Please design the rim for the driven wheels of an indoor rescue robot, four a year.

Datum: the tyre's middle plane on the wheel axis, z outward.
- Tyre: 3.00-8, foam-filled, on a 203 mm bead seat, 54 mm between flanges. It goes on from inside.
- A steel ring, 230 mm outside, 162 mm bore, 4 mm thick, then closes the inner side at z -27. It has five M6 screws on a 180 mm circle and squeezes the beads to pass the torque.
- Hub: a 76 mm flange with its face at z 10, a 30 mm pilot up to z 16, and five M8 threads, 10 mm deep, on a 56 mm circle. A central screw head stands up to z 25 inside the pilot's diameter.
- A plastic cap of 76 mm covers the screws, snapping in with barbs 77 mm across, and must come out again with a screwdriver.

Load: 360 N standing, three times that over sills, and 60 N m of torque.

A rim cut from solid would turn most of a 230 mm billet into chips, so I cast it in A356 in sand and machine only what mates. The mould parts at z 27, behind the outer flange. The bead seat tapers by 1 mm in radius toward the inner end as its draft, and stays as cast, since the ring's squeeze holds the tyre.

Five windows leave five spokes. Each spoke lines up with one hub screw and one ring screw, so the load runs straight from hub to bead. The windows also take the clamps for milling. Behind each spoke a tapered boss gives the M6 thread 15 mm.

The hub pad is faced at z 10, and 10 mm of metal stays under the M8 heads. At 60 N m each of those screws passes about 430 N. The 76 mm recess has a 77.6 mm groove for the cap's barbs, and a 6 mm notch at its edge for levering the cap out.

CAD program (CadQuery, mm):

```python
"""Rim."""

import math
import cadquery as cq

CLEAR = {3: 3.4, 4: 4.5, 5: 5.5, 6: 6.6, 8: 9, 10: 11}  # ISO 273 clearance holes
BEAD_R, BEAD_W, RIM_R = 101.5, 54, 115  # 8 inch rim
WINDOWS = 5
RIM_PAD_Z, RIM_FLOOR_Z, RIM_FACE_Z = 10, 20, 33  # hub face, floor under the screws, outer face
RIM_PILOT, RIM_RECESS, WHEEL_PCD = 30, 76, 56
BARB_GROOVE_D = 77.6
BARB_GROOVE_W = 3
PRY_D, PRY_DEPTH = 6, 11  # notch for levering the hub cap out
RING_PCD = 180


def polar(r, angle, centre=(0, 0)):
    return centre[0] + r * math.cos(math.radians(angle)), centre[1] + r * math.sin(math.radians(angle))


def outline(sketch, *corners):
    """A closed wire through corners (x, y) or (x, y, radius)."""
    points = [cq.Vector(c[0], c[1], 0) for c in corners]
    for k, (corner, here) in enumerate(zip(corners, points)):
        back = (points[k - 1] - here).normalized()
        on = (points[(k + 1) % len(points)] - here).normalized()
        radius, half = corner[2] if len(corner) > 2 else 0, back.getAngle(on) / 2
        start = here + back * (radius / math.tan(half)) if radius else here
        sketch = sketch.lineTo(start.x, start.y) if k else sketch.moveTo(start.x, start.y)
        if radius:
            middle = here + (back + on).normalized() * (radius * (1 / math.sin(half) - 1))
            end = here + on * (radius / math.tan(half))
            sketch = sketch.threePointArc((middle.x, middle.y), (end.x, end.y))
    return sketch.close()


def bore(d, z, depth, points=((0, 0),)):
    """Cylinders to cut away, from height z; a negative depth goes down."""
    return cq.Workplane("XY", origin=(0, 0, z)).pushPoints(list(points)).circle(d / 2).extrude(depth)


RING_SCREWS = [polar(RING_PCD / 2, 360 * (k + 0.5) / WINDOWS) for k in range(WINDOWS)]
WHEEL_SCREWS = [polar(WHEEL_PCD / 2, 360 * (k + 0.5) / WINDOWS) for k in range(WINDOWS)]
PRY_NOTCH = polar(RIM_RECESS / 2 + 1, 180)


def rim_window(z, grow):
    return outline(
        cq.Workplane("XY", origin=(0, 0, z)),
        (51 - grow, -14 - grow, 12 + grow),
        (84 + grow, -37 - grow, 14 + grow),
        (94 + grow, 0, 60 + grow),
        (84 + grow, 37 + grow, 14 + grow),
        (51 - grow, 14 + grow, 12 + grow),
    ).val()


def rim_casting():
    """Parted behind the outer flange, with stock on the hub face and the inner end."""
    parting, back = BEAD_W / 2, -BEAD_W / 2 - 2
    rim = outline(
        cq.Workplane("XZ"),
        (0, RIM_PAD_Z - 2),
        (42, RIM_PAD_Z - 2, 2),
        (46, 17, 3),
        (93.5, 17, 3),
        (95, back),
        (BEAD_R - 1, back),
        (BEAD_R, parting, 2),
        (RIM_R, parting),
        (RIM_R - 1, 35, 3),
        (104, 35, 3),
        (98, 30, 4),
        (60, 31.5, 60),
        (44, RIM_FACE_Z),
        (0, RIM_FACE_Z),
    ).revolve(360, (0, 0, 0), (0, 1, 0))
    for x, y in RING_SCREWS:
        rim = rim.union(cq.Workplane(obj=cq.Solid.makeCone(7, 9, 18 - back, cq.Vector(x, y, back))))
    for z, grow in ((16, 0.5), (RIM_FACE_Z + 0.5, 4)):
        window = cq.Workplane(obj=cq.Solid.makeLoft([rim_window(parting, 0), rim_window(z, grow)], True))
        for k in range(WINDOWS):
            rim = rim.cut(window.rotate((0, 0, 0), (0, 0, 1), 360 * k / WINDOWS))
    return rim


result = (
    rim_casting()
    .cut(bore(2 * RIM_R, -BEAD_W / 2, -3))
    .cut(bore(90, RIM_PAD_Z, -3))
    .cut(bore(RIM_PILOT, 0, RIM_FACE_Z))
    .cut(bore(RIM_RECESS, RIM_FLOOR_Z, RIM_FACE_Z))
    .cut(bore(BARB_GROOVE_D, RIM_FLOOR_Z, BARB_GROOVE_W))
    .cut(bore(PRY_D, RIM_FACE_Z, -PRY_DEPTH, [PRY_NOTCH]))
    .cut(bore(CLEAR[8], 0, RIM_FACE_Z, WHEEL_SCREWS))
    .cut(bore(6, -BEAD_W / 2, 15, RING_SCREWS))
    .cut(bore(5, -BEAD_W / 2, 19, RING_SCREWS))
)
```
